This flat plate insulates the circuit side of a power-module blank from its cooler side and passes the chips' heat; 100,000 are needed a year. A 0.5 mm copper sheet is brazed to each face in vacuum at 840 °C and covers 110 x 128 mm with R 0.3 mm corners, centred on the plate's middle. Each sheet's edge may lie 0.1 mm out of place, with a 0.1 mm lip of conducting filler beyond it.

The plate must hold 3.5 kV AC between the sheets in oil, both through itself and round its edge, where 2.5 kV/mm is allowed. It may add at most 0.05 K/W under 1 cm². Between -55 and 150 °C each sheet pulls on it with up to 50 N per millimetre of width. Fixtures take 130 x 150 mm, and the stack leaves 0.47 mm for its thickness.

Heat and strength settle the material. The two sheets together pull with 100 N/mm, which is 310 MPa in a plate 0.32 mm thick. Silicon nitride bears at least 700 MPa and conducts 85 W/(m K); alumina of that thickness would add 0.13 K/W.

Cast tape varies by 0.03 mm. At 0.29 mm the plate still holds 4.35 kV at 15 kV/mm, and at 0.35 mm it adds 0.041 K/W.

The plate is tape-cast, punched green and sintered to size, so it has one even thickness and no steps. Its R 2.5 mm corners suit the punching and are less easily chipped than sharp ones.

The fired outline strays by 1%. At 114 x 132 mm it leaves 2 mm bare round the copper. On the smallest plate, with the copper and filler at their worst, about 0.8 mm remains at a corner. The way round the edge is then about 1.9 mm, against the 1.4 mm that the test needs.

The model, in FreeCAD:

```python
"""Ceramic core."""

import FreeCAD as App
import Part
from FreeCAD import Vector

CORE_W = 114
CORE_L = 132
CORE_R = 2.5
CORE_T = 0.32  # stock thickness

core = Part.makeBox(CORE_W, CORE_L, CORE_T, Vector(-CORE_W / 2, -CORE_L / 2, 0))
corners = [
    e
    for e in core.Edges
    if e.BoundBox.XLength < 0.01 and e.BoundBox.YLength < 0.01
]
core = core.makeFillet(CORE_R, corners)

result = core
Part.show(result)
```
